Design a cover for the wheel hubs of a small tracked vehicle. It keeps mud off the axle's end screw, and a mechanic must be able to take it off and use it again.

The hub, measured inward from its outer face:
- a 36 mm bore with a 0.5 mm chamfer;
- a groove of 37 mm diameter, from 7.65 to 10.65 mm deep;
- an axle washer of 26 mm diameter, whose screw head ends 17 mm deep.

The hub's face is flat out to 80 mm diameter. The wheel's rim stands 6 mm proud of it, and the cover must stay below the rim so that walls don't scrape it off.

It goes on by hand without tools or loose fasteners and comes off with a flat blade. It meets water, grit and temperatures from -20 to 69 °C. 360 a year.

The groove invites a snap fit, so the cap needs a springy, tough plastic. Acetal does this and turns cleanly from rod. At 360 a year that avoids a mould.

A skirt 1.1 mm thick reaches 11 mm into the bore. Two crossed slots, 6 mm wide, split it into four fingers. A bead of 36.7 mm diameter makes each finger bend 0.35 mm on the way in. The finger is curved, so its edges lie 2.5 mm from its neutral line and are squeezed by 3 × 2.5 × 0.35 / 8.25² = 4 %, which acetal recovers from when it is brief. The bead's back slopes, so the cap also comes out again.

Between flange and bead the skirt is 35.7 mm across. At 36 mm, like the bore, it would have no clearance, and from 20 to 69 °C acetal outgrows the aluminium hub by 0.15 mm. So the skirt has 0.3 mm of clearance at 20 °C and keeps 0.15 mm at 69 °C.

The slots end at the underside of the 44 mm flange. If they ran 1.5 mm up into it, they would leave four openings at the hub's face for a blade, but water and thin mud would reach the screw through them, and the cap would stop only stones and lumps. The blade has four notches instead, 6 mm wide and 1.5 mm high, that run only 2 mm in from the flange's edge. Behind each notch the flange still covers 1.5 mm of the hub's face, up to the bore's chamfer. Even so, the cap is no seal against water.

The flange is 5 mm thick, 1 mm below the rim, with a 2 mm chamfer that lets obstacles slide over it.

The part in OpenSCAD (millimetres):

```openscad
// Hub cap. z = 0 is the hub's outer face, and z points outward, so depths in the hub are negative.

$fn = 96;

CAP_SEAT = 36;
CAP_SKIRT = 35.7;  // leaves the acetal room to grow in the bore
CAP_BEAD = 0.35;
CAP_BEAD_Z = 8;
CAP_SLOT = 6;
CAP_NOTCH = [1.5, 2];  // for a blade: height, and depth from the flange's edge

flange = 44;
top = 5;
edge = 2;  // chamfer
eps = 0.01;

bead = CAP_SEAT + 2 * CAP_BEAD;
tip = -CAP_BEAD_Z - 3;
wide = CAP_SLOT;
high = CAP_NOTCH[0];
deep = CAP_NOTCH[1];

// Revolves a half section of [diameter, z] about z.
module turned(points) {
    rotate_extrude()
        polygon([for (p = points) [p[0] / 2, p[1]]]);
}

// A box between pairs of limits.
module block(x, y, z) {
    translate([x[0], y[0], z[0]])
        cube([x[1] - x[0], y[1] - y[0], z[1] - z[0]]);
}

difference() {
    turned([
        [CAP_SEAT - 2.5, tip],
        [CAP_SEAT - 0.8, tip],
        [bead, -CAP_BEAD_Z - 0.5],
        [bead, -CAP_BEAD_Z],
        [CAP_SKIRT, (bead - CAP_SKIRT) / 2 - CAP_BEAD_Z],
        [CAP_SKIRT, 0],
        [flange, 0],
        [flange, top - edge],
        [flange - 2 * edge, top],
        [0, top],
        [0, high],
        [CAP_SEAT - 2.5, high]
    ]);

    // the slots end at the flange's underside, so they don't open to the outside
    for (a = [0, 90])
        rotate([0, 0, a])
            block([-25, 25], [-wide / 2, wide / 2], [tip - eps, 0]);

    // blind notches, in which a blade prises the cap off
    for (a = [0:90:270])
        rotate([0, 0, a])
            block([flange / 2 - deep, 25], [-wide / 2, wide / 2], [-eps, high]);
}
```
